- Job: fixes a replaceable rubber safety edge to the nose of a driverless vehicle.
- The edge is 570 mm long, 26 high and 20 deep. Its back has a dovetail groove 5 deep, 14 wide at the mouth and 18 at the bottom, and it snaps over whatever fills the groove.
- The nose is 4 mm steel plate, flat for 552 mm between rounded corners. It can be threaded where needed.
- The edge's lead leaves backward 110 mm from the middle, through a bush for an 8.5 mm hole.
- Load: 1.8 kN pressing the edge evenly against the nose.
- Nothing hard may stand up into the rubber.
- Indoor floors, wet cleaning now and then; 120 a year.

The groove settles the section: a dovetail 5 thick, 14 wide on the nose and 18 outside. Aluminium strip of this shape is sawn to length and drilled, so there is no profile to mill. It doesn't rust behind the rubber.

The length is 548 mm. That stays on the 552 mm flat, and the rubber overlaps it by 11 mm at each end, so no metal end is exposed. Pressing load is no issue: 1,800 N on 548 × 14 mm is 0.23 MPa.

Four M4 screws at ±70 and ±210 hold it. They are countersunk about 2 mm deep, flush with the outer face, so the edge can snap over them. An 8.5 mm hole at 110 passes the lead.

The model, in CadQuery:

```python
"""Edge carrier. Dovetail bar that the safety edge snaps over."""

import cadquery as cq

EDGE_YS = (-210, -70, 70, 210)
CARRIER_T, CARRIER_W, CARRIER_L, LEAD_HOLE = 5, 18, 548, 8.5
DOVETAIL = [(2 - CARRIER_W / 2, 0), (CARRIER_W / 2 - 2, 0), (CARRIER_W / 2, CARRIER_T), (-CARRIER_W / 2, CARRIER_T)]
WALL_PORTS = [(0, 80), (110, 80)]
CLEAR = {3: 3.4, 4: 4.5, 5: 5.5, 6: 6.6, 8: 9, 10: 11, 12: 13.5}
SINK_D = {4: 8.96, 5: 11.2, 8: 17.92}

bar = (
    cq.Workplane("YZ")
    .polyline(DOVETAIL)
    .close()
    .extrude(CARRIER_L / 2, both=True)
    .faces(">Z")
    .workplane(origin=(0, 0, CARRIER_T))
    .pushPoints([(y, 0) for y in EDGE_YS])
    .cskHole(CLEAR[4], SINK_D[4], 90)
    .pushPoints([(WALL_PORTS[1][0], 0)])
    .hole(LEAD_HOLE)
)

result = bar
```
